Design the driven wheel of a 190 g indoor toy car, 40,000 a year. It fits a plastic gearbox shaft of 5.4 mm diameter with two flats 3.7 mm apart over its last 7 mm, tapering 0.6 degrees a side. The shaft ends 10 mm from the gearbox face, which is the datum, and has a 1.8 mm pilot hole 6 mm deep for a 2.3 x 8 mm tapping screw with a 5.6 mm flange head.

The tyre is an O-ring, 32 mm inside and 3 mm thick; its middle plane must lie 9.6 mm from the gearbox face and it should measure 39 mm outside. A peg 2 mm high stands on that face, 11.25 mm from the axis. The wheel carries up to 19 N while cells are pressed into the car, and sees 0.055 N m when held.

Forty thousand a year pays for a mould, and ABS is stiff enough at these loads. The mould opens along the axis, and two slides form the tyre groove.

The groove's root is 33.2 mm in diameter, which stretches the O-ring by 3.8% so that it grips. It is only 1.2 mm deep in a 35.6 mm rim, less than half the cord, so the slides pull out freely and the rubber stands proud.

The hub socket is 3.7 mm deep and 3.75 mm across its flats just behind a 0.3 mm lead-in. At 0.055 N m the flats see about 6 MPa. The shaft's end meets the socket floor, and the screw clamps the 2.9 mm of plastic left there, with 5.1 mm of thread in the shaft.

The web grows from 1.4 mm at the rim to 2.2 mm at the hub, where the torque enters. The hub ends 6.3 mm from the gearbox, well clear of the peg. Eight hollow studs stand in a cross on the outer face.

CAD program (build123d, mm):

```python
"""Wheel. z runs along the axis, away from the gearbox; z = 0 is the tyre's middle plane, and the gearbox face lies at z = -9.6."""

from math import cos, pi, sin
from build123d import *

STAND = (Align.CENTER, Align.CENTER, Align.MIN)
DRAFT = 0.6
TRACK = 77
WHEEL_D = 39
CORD = 3
RIM_D, RIM_BORE, RIM_W = 35.6, 30, 4
WEB_Z, WEB_T = -1.2, 1.4
WEB_ROOT, HUB_PLAY = 2.2, 0.05  # the web's thickness at the hub; play of the socket
HUB_D, HUB_IN, HUB_OUT = 7.6, 3.3, 3.3
STUD_D, STUD_BORE, STUD_TOP, STUD_RADII = 3.8, 1.8, 4.2, (5, 10)
TYRE_GRIP = 0.1  # the O-ring, 32 x 3, is stretched 3.8% onto the groove's root, which flattens it by this much
DRIVE_Y = 19.5
CASE_HALF = 9.4
SHAFT_D = 5.4
SHAFT_FLATS = 3.7
SHAFT_OUT = 10
SHAFT_END = CASE_HALF + SHAFT_OUT
WHEEL_SCREW_D = 2.3


def polar(radius, angle):
    return radius * cos(angle), radius * sin(angle)


def flatted(diameter, flats):
    with BuildSketch() as section:
        Circle(diameter / 2)
        Rectangle(diameter + 1, flats, mode=Mode.INTERSECT)
    return section.sketch


SOCKET_FLOOR = DRIVE_Y + SHAFT_END - TRACK / 2
STUDS = [polar(r, k * pi / 2) for r in STUD_RADII for k in range(4)]

web_top = WEB_Z + WEB_T
with BuildPart() as wheel:
    with BuildSketch(Plane.XZ) as section:
        Polygon((0, -HUB_IN), (HUB_D / 2 - 0.1, -HUB_IN), (HUB_D / 2, web_top - WEB_ROOT), (RIM_BORE / 2 - 0.3, WEB_Z), (RIM_BORE / 2, -RIM_W / 2), (RIM_D / 2, -RIM_W / 2),
                (RIM_D / 2, RIM_W / 2), (RIM_BORE / 2, RIM_W / 2), (RIM_BORE / 2 - 0.3, web_top), (HUB_D / 2 - 0.2, web_top), (HUB_D / 2 - 0.3, HUB_OUT), (0, HUB_OUT), align=None)
        fillet(section.vertices().filter_by(lambda v: 0.1 - HUB_IN < v.Y < web_top + 0.01 and v.X < RIM_BORE / 2 - 0.1), 0.4)
        fillet(section.vertices().filter_by(lambda v: v.X > RIM_BORE / 2 - 0.01), 0.3)
        with Locations(((WHEEL_D - CORD) / 2 + TYRE_GRIP, 0)):
            Circle(CORD / 2, mode=Mode.SUBTRACT)  # groove for an O-ring 32 x 3
    revolve(axis=Axis.Z)
    with Locations([(x, y, web_top) for x, y in STUDS]):
        Cone(STUD_D / 2, STUD_D / 2 - 0.07, STUD_TOP - web_top, align=STAND)
        Cone(STUD_BORE / 2 - 0.05, STUD_BORE / 2, STUD_TOP - web_top, align=STAND, mode=Mode.SUBTRACT)
    fillet(wheel.edges().group_by(Axis.Z)[-1], 0.25)
    with BuildSketch(Plane.XY.offset(-HUB_IN)):  # socket for the TT shaft, 5.4 with flats of 3.7, whose draft adds 0.1 of play
        add(flatted(SHAFT_D + HUB_PLAY, SHAFT_FLATS + HUB_PLAY))
    extrude(amount=HUB_IN + SOCKET_FLOOR, taper=DRAFT, mode=Mode.SUBTRACT)
    chamfer(wheel.faces().sort_by(Axis.Z)[0].inner_wires()[0].edges(), 0.3)
    Cylinder(WHEEL_SCREW_D / 2 + 0.15, HUB_OUT, align=STAND, mode=Mode.SUBTRACT)

result = wheel.part
```
